- Carries the user's jaw on a parallel gripper, and moves 40 mm on a single rod.
- Datum: centre of the inner face, which looks at the gripper's body.
- Own rod at y = -17: the shoulder ends at the inner face. A washer, 13.8 x 1.5 mm, lies on it. The M8 stud has flats 5.96 mm apart and is 17 mm long. An M8 lock nut, 9.2 mm high, sits on a 17 x 1.4 mm conical washer.
- The other finger's 10 mm rod comes through at y = +17. It leaves on opening, returns on closing and must not touch.
- Jaw: flat on the outer face, four M5 threads on 55 x 23 mm.
- The body is 67 x 34 mm, and the machine's plate lies against its side. The finger must run clear of that plate.
- Loads at 40 mm from the rod: 113 N along the travel, 125 N sideways.
- 1,000 a year; low moving mass.

Low moving mass and 1,000 a year suggest 6061 aluminium, milled in two set-ups and hard anodised.

It is 66 x 33 mm, so it runs 0.5 mm inside each face of the body and clears the plate. The thickness is 18 mm: 1.5 mm for the washer's recess, a 4.5 mm web to clamp, and 12 mm for the nut's bore, of which the conical washer and nut need 10.6 mm and the stud 11 mm. In a 17 mm finger the nut would still stay below the jaw's face, but the 17 mm stud would end level with it, with nothing in hand. At ISO 2768-m, stud, finger, washer and recess can together put it 0.6 mm proud, and the jaw would rock on it. The 18th millimetre keeps the stud at least 0.4 mm below the face, and adds about 5 g. The nut's bore is 20 mm, for a socket.

The stud's hole has two flats 6 mm apart. Their 0.04 mm of play lets the finger turn 0.4° either way until the nut clamps it: 0.26 mm at the other rod, and 0.38 mm at the far edge, which has only 0.5 mm to the plate. So the finger is held square to the body while the nut is tightened. The corners are relieved, so the edges of the stud's flats do not dig in. If the clamp slipped, 5 N m would load the flats at about 120 MPa on average, and twice that at their ends.

The other rod passes an 11.5 mm hole with 0.75 mm of air all round. It has no bush to find again on closing. Both rod holes are finished from the inner face, which keeps them square to it.

CAD program (build123d, mm):

```python
"""Finger. The inner face lies at x = 0. Its own rod is keyed and clamped at -y, and the other finger's rod passes freely at +y."""

import math
from build123d import *

BODY_W = 67
BODY_T = 34
FINGER_T = 18  # 1 mm more than the stud's length, so that the stud stays below the jaw's face
SET_BACK = 0.5  # of the fingers from the body's faces, so that they run clear of what it is bolted to
FINGER_W, FINGER_H = BODY_W - 2 * SET_BACK, BODY_T - 2 * SET_BACK
ROD_Y = 17
EDGE = 0.3
LEAD = 0.5  # lead-in of bores and threads
JAW_Y, JAW_Z, JAW_M = 27.5, 11.5, 5
PASS_D = 11.5  # the other finger's rod passes here without touching
STUD_M = 8
DRIVE_FLATS = 6
DRIVE_CORNER_R, DRIVE_CORNER_Y, DRIVE_LEAD = 1.25, 2.7, 0.2  # the hole's corners are relieved for the flats' edges
WASHER_T = 1.5
RECESS_D, FINGER_WEB, NUT_BORE_D = 14, 4.5, 20
NUT_SEAT = WASHER_T + FINGER_WEB


def point_of(d, angle=118):
    """The length of a drill's point."""
    return d / 2 / math.tan(math.radians(angle / 2))


def hole(*steps, mouth=0):
    """A stepped hole down from z = 0. Each step is (diameter, depth, angle of the drill's point); 180 is flat."""
    r = steps[0][0] / 2
    outline = [(0, 0), (r + mouth, 0)] + [(r, -mouth)] * bool(mouth)
    for (d, depth, angle), (inner, *_) in zip(steps, [*steps[1:], (0,)]):
        outline += [(d / 2, -depth), (inner / 2, -depth - point_of(d - inner, angle))]
    return Solid.revolve(Face(Wire.make_polygon([(r, 0, z) for r, z in outline])), 360, Axis.Z)


def on(normal, *spots):
    """Places on a face that looks along normal."""
    return Locations(*[Plane(spot, z_dir=normal).location for spot in spots])


jaw_threads = [(i * JAW_Y, k * JAW_Z) for i in (-1, 1) for k in (-1, 1)]
with BuildPart() as finger:
    Box(FINGER_T, FINGER_W, FINGER_H, align=(Align.MIN, Align.CENTER, Align.CENTER))
    chamfer(finger.edges(), EDGE)
    with on((-1, 0, 0), (0, -ROD_Y, 0)):  # washer recess
        add(hole((RECESS_D, WASHER_T, 180), mouth=EDGE), mode=Mode.SUBTRACT)
    with on((1, 0, 0), (FINGER_T, -ROD_Y, 0)):  # room for the nut and a socket
        add(hole((NUT_BORE_D, FINGER_T - NUT_SEAT, 180), mouth=EDGE), mode=Mode.SUBTRACT)
    with BuildSketch(Plane((0, -ROD_Y, 0), x_dir=(0, 1, 0), z_dir=(1, 0, 0))):  # double-D hole for the stud
        Circle(STUD_M / 2)
        Rectangle(2 * STUD_M, DRIVE_FLATS, mode=Mode.INTERSECT)
        with GridLocations(0, DRIVE_FLATS - 2 * DRIVE_CORNER_R, 1, 2):
            SlotCenterToCenter(2 * DRIVE_CORNER_Y, 2 * DRIVE_CORNER_R)
    extrude(amount=FINGER_T, mode=Mode.SUBTRACT)
    chamfer(finger.faces().filter_by(Axis.X).group_by(Axis.X)[1][0].inner_wires().edges(), DRIVE_LEAD)
    for x, way in ((0, -1), (FINGER_T, 1)):
        with on((way, 0, 0), (x, ROD_Y, 0)):
            add(hole((PASS_D, FINGER_T / 2, 180), mouth=LEAD), mode=Mode.SUBTRACT)
        with on((way, 0, 0), *[(x, y, z) for y, z in jaw_threads]):
            add(hole((JAW_M, FINGER_T / 2, 180), mouth=EDGE / 2), mode=Mode.SUBTRACT)

result = finger.part
```
